- Closes the spring side of a rope balancer, carries one end of its spindle, and gives a safety pawl something to catch.
- Datum: spindle axis; joint with the case at depth 0, depth away from the case. Angles run counter-clockwise, seen from the case.
- Case: 152 mm across. M3 threads at radius 71.5, at 20, 110, 200 and 290 degrees; 3 mm dowels, 4 proud, at 65 and 245.
- Spindle: 9.96 mm journal from depth 18 to 23.5, behind a 24 mm shoulder.
- Spring's case: 90 mm across, down to depth 19, with a 28 mm hole.
- Pawl: depth 0 to 5.3. Its tip sweeps at radius 65.3, and at 72 when out. Screw heads reach radius 60, depth 10.
- A bracket's cheek lies against the outside at depth 24. An M5 screw enters there at radius 66, 0 degrees, 11 mm deep.
- Load: 4.2 kg on a rope at radius 65, caught after at most 60 mm.
- 150 a year, no dies.

A round cup with bosses inside suits sand casting at this number. The shape has 1.5 degrees of draft, and walls and floor are 3.5 mm.

Eight bosses stand round the wall, 45 degrees apart, their inner faces at radius 68. The held pawl passes them at 65.3, and once out at 72 it meets the next one. One pitch is 2π x 65 / 8 = 51 mm of rope. Four bosses also take the M3 screws, and two the dowels. The 6 mm counterbores for the screw heads reach radius 74.5. The casting's outer edge is therefore rounded to only 2 mm, which leaves 0.8 mm of metal beyond them at the outer face. A 4 mm radius would leave 0.02 mm, which would break out sharp.

The floor lies 1.5 mm behind the spring's case. A 22 mm boss in the middle passes through that case's hole. Its 10 mm bore carries the journal, and its face stands 0.2 mm off the shoulder. A second boss, 12 mm deep, gives the M5 thread its length.

Joint, outer face and middle boss are milled, each with 1.5 mm of stock. How the teeth take the shock of a caught arm is still to be tested.

CAD program (build123d, mm):

```python
"""Balancer cover. The joint with the case is at z = 1, and the brief's depth runs from there toward -z."""

from functools import cache
from math import cos, radians, sin, tan
from build123d import *

CLEAR = {3: 3.4, 4: 4.5, 5: 5.5, 6: 6.6, 8: 9.0}
CBORE = {3: (6, 3.5), 4: (8, 4.4), 5: (9.5, 5.4), 6: (11, 6.5), 8: (14, 9)}
PRESS = 0.02
DRILL_POINT = tan(radians(31))  # height of a 118 degree point over its radius
FORK_W = 46
CASE_R = 76
CASE_WALL = 3.5
CASE_EDGE = 2  # as cast; a larger one leaves too little metal outside the counterbores
JOINT_Z, COVER_FACE = 1, -FORK_W / 2
DRAFT, CAST_FILLET = 1.5, 2  # for the sand mould
STOCK = 1.5
BOSS_CIRCLE = 143
BOSS_W = 8
CASE_DOWEL_D = 3
CASE_DOWEL_DEPTH = 6
BOSS_ANGLES = range(20, 360, 45)
SCREW_ANGLES, DOWEL_ANGLES = BOSS_ANGLES[::2], BOSS_ANGLES[1::4]
CATCH_R = 68  # the cover's bosses are the teeth for the pawl
STAY_R = 66
STAY_BOSS_W = 12
STAY_BOSS_TOP = -11
COVER_BOSS_D, COVER_BOSS_TOP = 22, -17.2
JOURNAL_D = 10


def polar(r, angle):
    return r * cos(radians(angle)), r * sin(radians(angle))


UP = (Align.CENTER, Align.CENTER, Align.MIN)


def outline(points, plane=Plane.XY):
    """A sketch through (u, v) or (u, v, corner radius)."""
    with BuildSketch(plane) as sketch:
        with BuildLine():
            Polyline(*[p[:2] for p in points], close=True)
        make_face()
        for p in points:
            if len(p) > 2 and p[2]:
                fillet(sketch.vertices().sort_by_distance((p[0], p[1], 0))[0], p[2])
    return sketch.sketch


def turned(points):
    """Half a section through (radius, z), to revolve about z."""
    return outline(points, Plane.XZ)


def drilled(d, depth, core=None, core_depth=None, sink=0):
    """A blind hole down from z = 0 with its drill point; a thread or reamed seat has a smaller, deeper core."""
    r, deep = (core or d) / 2, core_depth or depth
    step = [(d / 2, -depth), (r, -depth)] if core else []
    mouth = [(sink / 2, 0), (d / 2, (d - sink) / 2)] if sink else [(d / 2, 0)]
    with BuildPart() as hole:
        revolve(turned([(0, 0), *mouth, *step, (r, -deep), (0, -deep - r * DRILL_POINT)]), Axis.Z)
    return hole.part


def ream_drill(d):
    return round(d - 0.2, 1)


def reamed(d, depth):
    return drilled(d, depth, ream_drill(d), depth + 1)


def shell_section(rim, face, wall, inside):
    """Half the section of a drafted cup, open at z = rim; or of the room inside it."""
    way = 1 if face > rim else -1
    lean = abs(face - rim) * tan(radians(DRAFT))
    if inside:
        return turned([(0, rim), (CASE_R - CASE_WALL, rim), (CASE_R - CASE_WALL - lean, face - way * wall, 3), (0, face - way * wall)])
    return turned([(0, rim), (CASE_R, rim), (CASE_R - lean, face, CASE_EDGE), (0, face)])


def bosses(angles, inner, floor, rim, width=BOSS_W):
    """Drafted blocks along the wall, from a cup's floor to its rim; inner is their radius at the rim."""
    lean, outer = abs(rim - floor) * tan(radians(DRAFT)), CASE_R - CASE_WALL / 2
    with BuildPart() as block:
        for z, grow in ((floor, lean), (rim, 0)):
            with BuildSketch(Plane.XY.offset(z)):
                with Locations(((inner - grow + outer) / 2, 0)):
                    RectangleRounded(outer - inner + grow, width + 2 * grow, 1)
        loft(ruled=True)
    return [Rot(0, 0, a) * block.part for a in angles]


@cache
def cover_casting():
    """The cover as it leaves the sand, with stock on both faces and on the middle boss."""
    rim, face, floor = JOINT_Z + STOCK, COVER_FACE - STOCK, COVER_FACE + CASE_WALL
    with BuildPart() as casting:
        revolve(shell_section(rim, face, CASE_WALL + STOCK, False), Axis.Z)
        revolve(shell_section(rim, face, CASE_WALL + STOCK, True), Axis.Z, mode=Mode.SUBTRACT)
        add(bosses(BOSS_ANGLES, CATCH_R, floor - 0.5, rim))
        add(bosses([0], STAY_R - STAY_BOSS_W / 2, floor - 0.5, STAY_BOSS_TOP, STAY_BOSS_W))
        r, top = COVER_BOSS_D / 2, COVER_BOSS_TOP + STOCK
        revolve(turned([(0, floor - 1), (r + 2.5, floor - 1), (r + 2.5, floor), (r, floor, CAST_FILLET), (r - 0.3, top), (0, top)]), Axis.Z)
    return casting.part


with BuildPart() as cover:
    add(cover_casting())
    split(bisect_by=Plane.XY.offset(JOINT_Z), keep=Keep.BOTTOM)
    split(bisect_by=Plane.XY.offset(COVER_FACE), keep=Keep.TOP)
    with Locations((0, 0, COVER_BOSS_TOP)):
        Cylinder(COVER_BOSS_D, 2 * STOCK, align=UP, mode=Mode.SUBTRACT)
        CounterSinkHole(JOURNAL_D / 2, JOURNAL_D / 2 + 0.3, counter_sink_angle=90)
    with Locations(*[Location((*polar(BOSS_CIRCLE / 2, a), COVER_FACE), (180, 0, 0)) for a in SCREW_ANGLES]):
        CounterBoreHole(CLEAR[3] / 2, CBORE[3][0] / 2, CBORE[3][1])
    with Locations(*[(*polar(BOSS_CIRCLE / 2, a), JOINT_Z) for a in DOWEL_ANGLES]):
        add(reamed(CASE_DOWEL_D + PRESS, CASE_DOWEL_DEPTH), mode=Mode.SUBTRACT)
    with Locations((STAY_R, 0)):
        Hole(5 / 2)  # M5

result = cover.part
```
